A small suction cup's holder stands on a 3 mm press plate, and this bracket joins the two so that the cup's height can be set by 3 mm. The plate has two M3 countersunk screws coming up from below, 11 mm apart on a line 12 mm from the edge of the cup's opening, where the bracket's upright must stand; the holder's 22 mm wide leg lies against the upright's outer face, reaches down to 8 mm above the plate, and has two M3 threads 11 mm apart and 14 mm above the plate at the lowest setting. The cup pulls with at most 11 N, 12 mm outside the upright, and 300 brackets a year work beside packaged goods in a dry hall.

An angle does this job, and 300 a year suit laser-cut and bent sheet. I use 3 mm 304 stainless, polished because it works near the goods. Three millimetres also gives six turns of M3 thread in the base, so no loose nuts are needed on the plate.

The base is 17 mm long and the upright 24 mm high, both 22 mm wide to match the holder. The bend has a 3 mm inner radius, so the outer curve ends 6 mm up, below the holder's leg.

The upright has two slots 3.4 mm wide whose centres run from 14 to 17 mm above the plate, which gives the 3 mm of setting. Strength is no issue: 11 N at 12 mm is 132 N·mm, or 6 MPa in the 15.2 × 3 mm left beside the slots.

The part in FreeCAD (millimetres):

```python
"""Cup foot."""

import FreeCAD as App
import Part
from FreeCAD import Vector
import math

CLEAR = {3: 3.4, 4: 4.5, 5: 5.5, 6: 6.6, 8: 9, 10: 10.5}
PLATE_Z = -118
SHEET_T, BEND_R, BRACKET_W = 3, 3, 22
FOOT_L, FOOT_H, FOOT_SCREW_X = 17, 24, 12
BRACKET_SCREW_Y, BRACKET_SCREW_Z, BRACKET_SLOT = 5.5, -104, 3
SIDES = (-1, 1)


def angle_strip(flat, leg):
    """A bent strip with its heel on the y axis: one leg along +x, the other along +z."""
    y = -BRACKET_W / 2
    c = SHEET_T + BEND_R  # centre of the bend, in x and z

    def bend(r):
        m = c - r * math.sqrt(0.5)
        return Part.Arc(Vector(c - r, y, c), Vector(m, y, m), Vector(c, y, c - r)).toShape()

    section = Part.Wire([
        bend(BEND_R + SHEET_T),
        Part.makeLine(Vector(c, y, 0), Vector(flat, y, 0)),
        Part.makeLine(Vector(flat, y, 0), Vector(flat, y, SHEET_T)),
        Part.makeLine(Vector(flat, y, SHEET_T), Vector(c, y, SHEET_T)),
        bend(BEND_R),
        Part.makeLine(Vector(SHEET_T, y, c), Vector(SHEET_T, y, leg)),
        Part.makeLine(Vector(SHEET_T, y, leg), Vector(0, y, leg)),
        Part.makeLine(Vector(0, y, leg), Vector(0, y, c)),
    ])
    return Part.Face(section).extrude(Vector(0, BRACKET_W, 0))


def slot(y, z, length, width):
    """An upright slot through the standing leg, its lower centre at y, z."""
    r = width / 2
    top = z + length
    outline = Part.Wire([
        Part.makeLine(Vector(0, y + r, z), Vector(0, y + r, top)),
        Part.Arc(Vector(0, y + r, top), Vector(0, y, top + r), Vector(0, y - r, top)).toShape(),
        Part.makeLine(Vector(0, y - r, top), Vector(0, y - r, z)),
        Part.Arc(Vector(0, y - r, z), Vector(0, y, z - r), Vector(0, y + r, z)).toShape(),
    ])
    return Part.Face(outline).extrude(Vector(SHEET_T, 0, 0))


foot = angle_strip(FOOT_L, FOOT_H)
for s in SIDES:
    foot = foot.cut(Part.makeCylinder(1.5, SHEET_T, Vector(FOOT_SCREW_X, s * BRACKET_SCREW_Y, 0)))
    foot = foot.cut(slot(s * BRACKET_SCREW_Y, BRACKET_SCREW_Z - PLATE_Z, BRACKET_SLOT, CLEAR[3]))

result = foot
Part.show(result)
```
